- Needed: 900 a year, for the joints of an electric arm.
- The part sits on a 12 mm stainless shaft between a bearing and a gear wheel. It carries the magnet by which two sensors beside it read the joint's angle.
- Datum: the face of the bearing's inner ring, 12 to 14.9 mm across. The standing outer ring and housing floor reach up to 0.2 mm.
- Magnet: a ring, 14 mm bore, 16 mm outside, 3 mm long, magnetised across its diameter. It must stand from 0.9 to 3.9 mm.
- The wheel has an 18.1 mm recess that opens at 5.9 mm. In it a 0.2 mm shim, 12 × 18 mm, lies between 6.3 and 6.5 mm. The part must centre in this recess.
- A screw clamps the stack with about 1 kN, and the sea adds 690 N.
- Dry and lightly greased, 5 rpm.

The collar is a spacer first: 6.3 mm long, from bearing ring to shim, and loaded with 1.7 kN. It must also leave the magnet's field alone. A steel sleeve inside the ring would draw the field through itself, so I turn the collar from 7075 aluminium.

The magnet is glued on a 13.95 mm seat, against a 16 mm shoulder that sets its height. The seat runs on 0.9 mm below the magnet, which keeps it off the standing bearing ring and floor. There the wall is 0.95 mm thick. Its chamfered end face, 30 mm² in area, bears 1,700 / 30 = 57 MPa.

Above the shoulder the collar widens to 18 mm. This head backs the shim, and its last 0.4 mm enters the wheel's recess to centre it. All diameters can be turned in one clamping, so magnet and bore run true.

The part in FreeCAD (millimetres):

```python
"""Magnet collar. The datum, the face of the bearing's inner ring, lies at z = -8; the wheel is toward +z."""

import math
import FreeCAD as App
import Part
from FreeCAD import Vector


def broken(section):
    """The section's corners as (radius, z), with its chamfers cut."""
    plain, corners = [(p[0] / 2, p[1]) for p in section], []
    for k, point in enumerate(section):
        here = plain[k]
        for other in (plain[k - 1], plain[(k + 1) % len(plain)]) if len(point) > 2 else ():
            share = point[2] / math.dist(here, other)
            corners.append(tuple(a + share * (b - a) for a, b in zip(here, other)))
        if len(point) == 2:
            corners.append(here)
    return corners


TAIL_BEARING = (12, 21, 5, 14.9)
FLOOR_Z = -7.8
TAIL_SUNK = 0.2
WHEEL_SHIM = (12, 18, 0.2)
COLLAR_TOP = -1.7
MAGNET, MAGNET_Z = (14, 16, 3), -7.1
MAGNET_TOP, COLLAR_FOOT = MAGNET_Z + MAGNET[2], FLOOR_Z - TAIL_SUNK
MAGNET_SEAT = [(MAGNET[0] - 0.05, COLLAR_FOOT, 0.2), (MAGNET[0] - 0.05, MAGNET_TOP)]
COLLAR = [*MAGNET_SEAT, (MAGNET[1], MAGNET_TOP), (MAGNET[1], MAGNET_TOP + 1), (WHEEL_SHIM[1], MAGNET_TOP + 1), (WHEEL_SHIM[1], COLLAR_TOP, 0.1),
          (TAIL_BEARING[0] + 0.05, COLLAR_TOP, 0.3), (TAIL_BEARING[0] + 0.05, COLLAR_FOOT)]  # piloted in the wheel


def turned(section):
    """A section revolved about z."""
    points = [Vector(r, 0, z) for r, z in broken(section)]
    profile = Part.Face(Part.makePolygon(points + points[:1]))
    return profile.revolve(Vector(0, 0, 0), Vector(0, 0, 1), 360)


collar = turned(COLLAR)

result = collar
Part.show(result)
```
